A switch box with mains wiring is screwed to the outside of a washer tank. Keep spray out of the joint between them.

Datum: middle of the box's mouth, on the tank's powder-coated wall; x along the wall, y up, in mm. The wall is flat up to x 42 and falls away by 0.3 at x 47.

- Box flange: 101 x 68, corners R5, centred on x -3.5. The mouth is 68 x 56, and its edge is rounded by 3 toward the wall.
- Three M3 screws at (-48, -11), (40, -27) and (40, 27). Each passes through a hard spacer, 6 across and 2 long, that sets the gap between flange and wall.
- On the wall inside the mouth: a locknut, 25.4 across its corners, at (10, -10), and an earth stud with its ring terminals at (17, 16).

Water-based cleaner, room temperature, indoors. The box comes off for service and goes back on. 20,000 a year.

Thin sheet on both sides and only three screws call for a soft seal that follows small waves. I use closed-cell EPDM foam, 3 mm thick, which does not soak up cleaner. The spacers stop it at 2 mm, a squeeze of one third, however hard the screws are turned.

The outline follows the flange. Three 6 mm holes fit round the spacers and leave at least 3 mm of foam to the nearest edge.

The window is 62 x 48 mm with R8 corners, smaller than the mouth, so the foam has a band 10 mm wide along the long sides and does not stretch when it is laid on. The locknut's corners still clear the window by 1.3 mm.

The weak spot is the flange: beyond its rounded edge only 3 mm of flat presses on the foam along those sides, so the joint needs a spray test.

A steel-rule die cuts outline, window and holes in one stroke.

The part in CadQuery (millimetres):

```python
"""Box gasket."""

import cadquery as cq

FLANGE_L, FLANGE_W, FLANGE_R, FLANGE_X = 101, 68, 5, -3.5
BOX_SCREWS = ((-48, -11), (40, -27), (40, 27))
GASKET_T, GASKET_WINDOW = 3, (62, 48, 8)  # closed-cell EPDM foam
SPACER_D = 6


def flange(hole, thickness):
    outline = (
        cq.Workplane("XY")
        .center(FLANGE_X, 0)
        .rect(FLANGE_L, FLANGE_W)
        .extrude(thickness)
        .edges("|Z")
        .fillet(FLANGE_R)
    )
    screws = cq.Workplane("XY").pushPoints(BOX_SCREWS).circle(hole / 2).extrude(thickness)
    return outline.cut(screws)


window_l, window_w, window_r = GASKET_WINDOW
window = (
    cq.Workplane("XY")
    .rect(window_l, window_w)
    .extrude(GASKET_T)
    .edges("|Z")
    .fillet(window_r)
)

gasket = flange(SPACER_D, GASKET_T).cut(window)

result = gasket
```
